The floor plate of a mobile robot, 60 a year, joins two axles 376 mm apart and carries up to 540 N through four posts. Positions are x, y in mm from its middle, the nose at −y.
- Front axle: M6 at ±160 and ±188, −188 ±17; dowels at ±174, −188 ±17; coupling screws reached from below at ±141.5 and ±161.5, −188
- Rear pivot lugs: M6 at ±40, dowels at ±26, y 128.8 and 247.2; rocker pads at ±186, 188
- Posts: M6 at ±110, ±115
- Battery straps: M4 at ±60, ±96
- Shell: M4 at ±115, ±325 and ±214, 0; its bump rubbers at y −340.5 and 336
- Scanner stand: M4 at ±28, −322; 5.7 mm pegs at ±28, −307
- Boards: M3, 72 × 56 about ±55, −264; 56 × 72 about −146, ±50
- Light leads: (91, −305), (−91, 305), (±186, 91)

Wheels begin at x ±201. Cooling air enters here.

Stiffness sets the thickness. With 540 N at the posts, 73 mm inside the axles, a plate 394 mm wide and 5 mm thick sags about 1.2 mm; at 3 mm it would sag over 5 mm. It is flat 5052 aluminium, cut by laser, with the small and accurate holes drilled or reamed in a jig.

The outline follows its neighbours. It is 394 mm wide between the wheels, 4 mm clear of each with the axles level, and still lies under the rocker's pads. At the waist it widens to 448 mm to reach the shell's screws at ±214 mm. Short tongues at nose and tail end just before the rubbers, so a bump passes into the plate edgewise.

The front axle's dowel holes are 4.3 mm, loose, because that axle is set as a whole; the pivot lugs' are reamed, because both lugs must share one axis. Two 30 × 14 mm slots let a key reach the couplings. Rows of 36 × 8 mm slots near both ends let air in.

CAD program (build123d, mm):

```python
"""Tray. z = 0 is its underside."""

import functools
import math
from build123d import *

WHEEL_D = 152
AXLE_Z = WHEEL_D / 2
AXLE_Y = 188  # half the wheelbase
CORNERS = {"front right": (-1, -1), "front left": (1, -1), "rear right": (-1, 1), "rear left": (1, 1)}
NOSE, NOSE_FLAT = 344, 85
PLAN = [(520, 6), (170, 24), (106, 45), (260, 35)]
SKIRT_Z = 28
NOSE_DRAFT, SIDE_DRAFT = 2.5, 1.2
WALL = 3.3
CHIN_H = 4.5
GLUE = 0.15  # bond line under everything that is glued to the shell
BOSS_RUN = 116
BOSS_SCREW = 14
SKIRT_BUFFER = (160, 14, 4)  # rubber behind chin and tail, which passes a bump on to the tray's edge
SCANNER_Y = -315
STAND_W = 68
STAND_LEG = 12
STAND_SCREW_Y, STAND_PEG_Y, STAND_PEG = -7, 8, (6, 5)  # the pegs' holes in the tray
BLOCK_FOOT = 31
FOOT_X, FOOT_Y = (160, 188), 17
DOWEL_HOLE = 4.15
DOWEL_LOOSE = 4.3
KEYHOLE_X, KEYHOLE_W = (136.5, 166.5), 14  # a key reaches the coupling's set screws here, through beam and tray
BEAM_T = 3
TRAY_T = 5
TRAY_Z = AXLE_Z - BLOCK_FOOT - BEAM_T  # its top
TRAY = [(92, 334), (132, 334), (197, 278), (197, 96), (224, 70)]  # a quarter of its outline
TONGUE_Y = [side * (NOSE + out - WALL - SKIRT_BUFFER[2] - 1) for side, out in ((-1, CHIN_H), (1, 0))]  # its ends reach to the skirt's buffers
LUG_T = 12
LUG_SCREWS = 80
LUG_DOWELS = 52
YOKE = (84, 100, 8)
PIVOT_COLLAR = 2
PIVOT_PLAY = 0.2
BUSH_FLANGE_T = 1
LUG_Y = YOKE[1] / 2 + PIVOT_COLLAR + PIVOT_PLAY + BUSH_FLANGE_T  # from the rear axle to a lug's inner face
POST_X = 110
POST_Y = 115
STRAP_X = 60
STRAP_SCREW = 96
GLOW_LEAD = 91
LEAD_HOLE = 6
VENT, VENT_PITCH, VENTS = (36, 8), 14, [(-55, -264, 4), (55, -264, 4), (-70, 280, 6), (70, 280, 6)]  # rows of slots: middle, and how many
GLOW_AT = [(0, -305, 0), (0, 305, 180), (-186, 0, 90), (186, 0, 90)]
TRAY_STANDOFF = 10
BRIDGE_HOLES = (56, 72)
BRIDGE_AT = [(-55, -264, 90), (55, -264, -90), (-146, 50, 180), (-146, -50, 180)]  # none on the left, where the pack slides out
CLEAR = {3: 3.4, 4: 4.5, 6: 6.6}
CLINCH = (5.4, 7.9, 2)  # M4: hole, body, height
STANDOFF_D = 4.2
UP = (Align.CENTER, Align.CENTER, Align.MIN)


def sin(degrees):
    return math.sin(math.radians(degrees))


def cos(degrees):
    return math.cos(math.radians(degrees))


def grid(size, at=(0, 0)):
    """The corners of a rectangle."""
    return [(at[0] + i * size[0] / 2, at[1] + j * size[1] / 2) for j in (-1, 1) for i in (-1, 1)]


@functools.cache
def arcs():
    """Each stretch of the plan's quarter: where it starts (run, x, y, heading), its radius (none on the flat) and its length."""
    out, run, x, y, heading = [(0, 0, -NOSE, 0, None, NOSE_FLAT)], NOSE_FLAT, NOSE_FLAT, -NOSE, 0
    for r, turn in PLAN + [(None, 90 - sum(turn for _, turn in PLAN))]:
        r = r or y / (cos(heading + turn) - cos(heading))
        out.append((run, x, y, heading, r, r * math.radians(turn)))
        run, x, y, heading = run + out[-1][5], x + r * (sin(heading + turn) - sin(heading)), y - r * (cos(heading + turn) - cos(heading)), heading + turn
    return out


def plan(run):
    """x, y and heading of the skirt's edge, so far along it from the nose's middle."""
    start, x, y, heading, r, _ = [a for a in arcs() if a[0] <= run][-1]
    if not r:
        return run, y, 0
    end = heading + math.degrees((run - start) / r)
    return x + r * (sin(end) - sin(heading)), y - r * (cos(end) - cos(heading)), end


def draft(heading):
    return SIDE_DRAFT + (NOSE_DRAFT - SIDE_DRAFT) * cos(heading) ** 2


def lean(heading, z):
    return (z - SKIRT_Z) * math.tan(math.radians(draft(heading)))


def on_wall(run, z, sx=1, sy=-1, inset=0):
    """A place on the wall, in the quarter sx, sy: x along it, y up it, z out of it."""
    x, y, heading = plan(run)
    out, d = Vector(sx * sin(heading), sy * cos(heading), 0), inset + lean(heading, z)
    return Location(Plane(Vector(sx * x, -sy * y, z) - out * d, Vector(-out.Y, out.X, 0), out * cos(draft(heading)) + Vector(0, 0, sin(draft(heading)))))


WAIST = arcs()[-1][0] + arcs()[-1][5]
BOSSES = [on_wall(BOSS_RUN, TRAY_Z, sx, sy, WALL + GLUE) for sx, sy in CORNERS.values()] + [on_wall(WAIST, TRAY_Z, sx, inset=WALL + GLUE) for sx in (-1, 1)]
BOSSES = [Location(Plane(p.origin, p.x_dir, (0, 0, 1))) for p in map(Plane, BOSSES)]  # upright, y into the shell
POSTS = grid((2 * POST_X, 2 * POST_Y))
FOOT_SCREWS = [(x, side * FOOT_Y) for x in FOOT_X for side in (-1, 1)]
FOOT_DOWELS = [(sum(FOOT_X) / 2, side * FOOT_Y) for side in (-1, 1)]
BEAM_SCREWS = [(side * x, y) for side in (-1, 1) for x, y in FOOT_SCREWS]
BEAM_DOWELS = [(side * x, y) for side in (-1, 1) for x, y in FOOT_DOWELS]


def keyholes(y=0):
    with BuildSketch() as slots:
        with Locations(*[(side * sum(KEYHOLE_X) / 2, y) for side in (-1, 1)]):
            SlotOverall(KEYHOLE_X[1] - KEYHOLE_X[0], KEYHOLE_W)
    return slots.sketch


STAND_SCREWS, STAND_PEGS = ([(side * (STAND_W - STAND_LEG) / 2, y) for side in (-1, 1)] for y in (STAND_SCREW_Y, STAND_PEG_Y))
STAND_HOLES, STAND_PINS = ([(x, y + SCANNER_Y) for x, y in points] for points in (STAND_SCREWS, STAND_PEGS))
FRONT_SCREWS, FRONT_DOWELS = ([(x, y - AXLE_Y) for x, y in points] for points in (BEAM_SCREWS, BEAM_DOWELS))
LUG_HOLES, LUG_PINS = (grid((pitch, 2 * LUG_Y + LUG_T), (0, AXLE_Y)) for pitch in (LUG_SCREWS, LUG_DOWELS))
SHELL_SCREWS = [tuple((place * Pos(0, BOSS_SCREW, 0)).position)[:2] for place in BOSSES]
STRAP_HOLES = grid((2 * STRAP_X, 2 * STRAP_SCREW))
BRIDGES = [Pos(x, y, TRAY_Z - TRAY_T + TRAY_STANDOFF) * Rot(0, 0, turn) for x, y, turn in BRIDGE_AT]
BRIDGE_STANDOFFS = [tuple((place * Pos(*hole)).position)[:2] for place in BRIDGES for hole in grid(BRIDGE_HOLES)]
GLOW_HOLES = [(x + GLOW_LEAD * cos(turn), y + GLOW_LEAD * sin(turn)) for x, y, turn in GLOW_AT]
TRAY_DRILLED = ((SHELL_SCREWS + STAND_HOLES, CLEAR[4]), (BRIDGE_STANDOFFS, STANDOFF_D), (FRONT_DOWELS, DOWEL_LOOSE))


def tray_outline():
    nose, tail = ((SKIRT_BUFFER[0] / 2, y) for y in TONGUE_Y)
    side = [tail, *TRAY, *[(x, -y) for x, y in TRAY[::-1]], nose]
    with BuildSketch() as flat:
        Polygon(*side[::-1], *[(-x, y) for x, y in side], align=None)
        fillet(flat.vertices(), 8)
        for points, d in ((FRONT_SCREWS + LUG_HOLES + POSTS, CLEAR[6]), (STRAP_HOLES, CLINCH[0]), (GLOW_HOLES, LEAD_HOLE), (STAND_PINS, STAND_PEG[0])):
            with Locations(*points):
                Circle(d / 2, mode=Mode.SUBTRACT)
        add(keyholes(-AXLE_Y), mode=Mode.SUBTRACT)
        for x, y, count in VENTS:  # air comes in here
            with Locations((x, y)):
                with GridLocations(VENT_PITCH, 0, count, 1):
                    SlotOverall(*VENT, rotation=90, mode=Mode.SUBTRACT)
    return flat.sketch


with BuildPart() as tray:
    extrude(tray_outline(), amount=TRAY_T)
    for points, d in (*TRAY_DRILLED, (LUG_PINS, DOWEL_HOLE)):
        with Locations(*points):
            Cylinder(d / 2, TRAY_T, align=UP, mode=Mode.SUBTRACT)

result = tray.part
```
